A long lift cylinder stands upright in a truck's mast, bolted at its foot, and pushes 32 kN. This part steadies its barrel 1,542 mm above the foot; allow 0.7 kN sideways in any direction. The barrel is 80 mm in diameter and is lowered in from above. From its axis, a crossbar with a flat face, 80 mm high, lies 60 mm behind and carries the part. A moving carriage passes on the other sides: its beam comes within 60 mm ahead of the axis, and the boxes on it start 62 mm to each side, wherever the part reaches more than 42 mm forward. 150 a year, at -25 °C.

The barrel comes in from above, so a closed ring is possible, and a ring needs no screws that could shake loose inside the mast. I cut it from 20 mm S355 plate as a tongue welded to the crossbar.

The hole is 82 mm, which leaves 1 mm a side. A hole of 80.5 mm would be too tight. A drawn tube of 80 mm may measure 80.35 mm, and 0.08 mm of paint on both barrel and bore takes another 0.32 mm: 80.67 mm in all, 0.17 mm more than that hole, before the welding has shifted the ring. At 82 mm the thickest tube still has 0.66 mm a side. To keep the ring in line, the collar is welded on with a dummy barrel bolted to the foot; the dummy is 81.5 mm where it passes through the ring, so that it centres the hole to 0.25 mm. With 1 mm a side the barrel is still steadied but can stretch and slide, so none of the 32 kN goes into the collar.

The passing carriage decides the outline. The front edge lies 54 mm ahead of the axis, 6 mm short of the beam, and leaves 13 mm of ring. The tongue narrows from 120 mm at the bar to 112 mm, and its front corners are rounded to 45 mm, which keeps them about 20 mm from the boxes. For 0.7 kN the ring is far stronger than it need be; the thickness gives the barrel a decent length of bearing and the weld a solid root.

The model, in CadQuery:

```python
"""Free collar, in the truck's coordinates: ahead is -x and up is +z; the barrel's axis stands at x = 423, y = 0, and its foot at z = 325."""

import cadquery as cq

RAIL_DEPTH = 180
RAIL_X = 393
RAIL_BACK = RAIL_X + RAIL_DEPTH / 2
INNER_TIE_ZS = (300, 1867, 3870)
FREE_X = 423
FREE_CYL_D = 80

result = (
    cq.Workplane("XY", origin=(0, 0, INNER_TIE_ZS[1]))
    .polyline([(RAIL_BACK, -60), (RAIL_BACK, 60), (FREE_X - 54, 56), (FREE_X - 54, -56)])
    .close()
    .extrude(10, both=True)
    .edges("|Z")
    .edges("<X")
    .fillet(45)
    .faces(">Z")
    .workplane(origin=(FREE_X, 0, INNER_TIE_ZS[1] + 10))
    .hole(FREE_CYL_D + 2)  # room for the tube's tolerance, the paint and the welding; a dummy barrel centres it
)
```
